The cover closes the front of a robot's lift column, where shoppers can touch it. Depths are from the column's front face, heights from the floor.
- Column: its side ribs are 131 mm apart outside, with M2.5 threads 17 deep at heights 460, 740, 1,020, 1,300 and 1,570.
- Deck below at 400; end cap above at 1,602.
- A steel blade, 10 thick and 100 high, sticks out at the mid-plane. Its centre travels from 500 to 1,450. It joins the arm's disc, 107 in diameter and 1 in front of the cover, to a shoe 140 high and 47 wide that begins 4.5 deep. The cover must come off with the blade in place.
- Two brush strips, 1.5 thick, are stuck behind the cover and narrow the slot to 5.2 from 426 to 1,527. Below them the column's foot and a rubber buffer stand 2 to 2.5 behind the sheet.
- A camera's bracket, 22 high, is clamped in the slot at 1,540. The camera's 3 mm lead goes in above it.
- Rubber side strips, to be overlapped: front edge 23.5 deep up to height 1,079, 38 deep above 1,102.
- The back covers begin 41 deep up to 888 and 70 deep above 914. The strip must show between.
- Screw heads flush; no sharp edges. 150 a year.

Sheet is the natural form: 2 mm 5052-H32 bends without cracking and takes paint. The blank is laser-cut and bent into a U, 135 mm wide outside with 6 mm inside radii, so its legs lie on the ribs.

The slot is 11.5 mm wide, 0.75 mm clear of the blade on each side. It ends at 1,560, above the blade's highest edge at 1,500, with room for the camera's bracket and lead. Disc and shoe cannot pass through it. It is open at the bottom, so with the end cap removed the cover slides up over the blade and off. A finger could reach the moving carriage through 11.5 mm; the brushes leave 5.2 mm, less than a child's finger of 5.6 mm. But bristles that bend aside for the blade also bend for a finger that pushes: they keep out a stray finger and are no guard. The lift's risk assessment must count the slot as open.

The legs reach 27 mm back in the lower part and 56 mm above 1,092. They overlap the rubber strips everywhere and leave them showing before the back covers.

Ten countersunk holes hold the cover. Each countersink is 1.6 mm deep, so the M2.5 heads sit flush in 2 mm. Slot and leg edges are broken by 0.3 mm for hands. The cover's top and bottom ends and their corners are broken by 0.3 mm too, as hands meet them when it is slid off. The cover ends 0.5 mm short of deck and cap.

CAD program (CadQuery, mm):

```python
"""Front cover."""

import math
import cadquery as cq

SIDES = (-1, 1)
SHEET_BREAK = 0.3
DECK_Z = 400
HEIGHT, COLUMN_D, CAP_T = 1610, 100, 8
PROFILE_W, STRIP_T, SHEET_T, SHEET_R = 125, 3, 2, 6
COLUMN_W = PROFILE_W + 2 * (STRIP_T + SHEET_T)
COLUMN_TOP = HEIGHT - CAP_T
COLUMN_SLOT = (11.5, 1560)  # width and top; it is open at the deck, so that the cover slides up over the blade and comes off
SHEET_Z = (DECK_Z + 0.5, COLUMN_TOP - 0.5)  # ends of the covers
STRIP_FRONT = [(27, SHEET_Z[0]), (27, 1069), (56, 1092), (56, SHEET_Z[1])]  # x and z of the legs' ends, behind which the rubber strip shows
SIDE_SCREW_X = 17
SIDE_SCREWS_Z = (460, 740, 1020, 1300, 1570)
SCREW_M = 2.5
CLEARANCE = 2.9
SINK = round(2.24 * SCREW_M + 0.4, 1)  # for ISO 10642 heads, 0.2 under the face


def leg_edges(cover, edge):
    """Both arrises along the end of each leg; edge: the x and z of that end's corners."""
    middles = [((a[0] + b[0]) / 2, (a[1] + b[1]) / 2) for a, b in zip(edge, edge[1:])]
    return cover.edges().filter(
        lambda e: any(math.hypot(e.Center().x - x, e.Center().z - z) < 0.01 for x, z in middles)
    )


(width, z1), z0 = COLUMN_SLOT, DECK_Z - COLUMN_SLOT[0]

side_view = (
    cq.Workplane("XZ")
    .polyline([(-1, SHEET_Z[0]), *STRIP_FRONT, (-1, SHEET_Z[1])])
    .close()
    .extrude(COLUMN_W, both=True)
)
slot = (
    cq.Workplane("YZ")
    .center(0, (z0 + z1) / 2)
    .slot2D(z1 - z0, width, 90)
    .extrude(SHEET_T)
)
cover = (
    cq.Workplane("XY", origin=(COLUMN_D / 2, 0, DECK_Z))
    .rect(COLUMN_D, COLUMN_W)
    .extrude(COLUMN_TOP - DECK_Z)
    .edges("|Z")
    .fillet(SHEET_R + SHEET_T)
    .faces("<Z or >Z")
    .shell(-SHEET_T)
    .intersect(side_view)
    .cut(slot)
)

slot_edges = cover.edges("not |X").edges(
    cq.selectors.BoxSelector((-1, -width, DECK_Z), (SHEET_T + 1, width, z1 + width))
)
end_edges = cover.faces("<Z or >Z").edges()  # the cover's ends, which hands meet when it is slid off
cover = cover.newObject(
    leg_edges(cover, STRIP_FRONT).vals() + slot_edges.vals() + end_edges.vals()
).chamfer(SHEET_BREAK)

for s in SIDES:
    side = cq.Plane(origin=(0, s * COLUMN_W / 2, 0), xDir=(-s, 0, 0), normal=(0, s, 0))
    cover = (
        cover.copyWorkplane(cq.Workplane(side))
        .pushPoints([(-s * SIDE_SCREW_X, z) for z in SIDE_SCREWS_Z])
        .cskHole(CLEARANCE, SINK, 90, depth=SHEET_T)
    )

result = cover
```
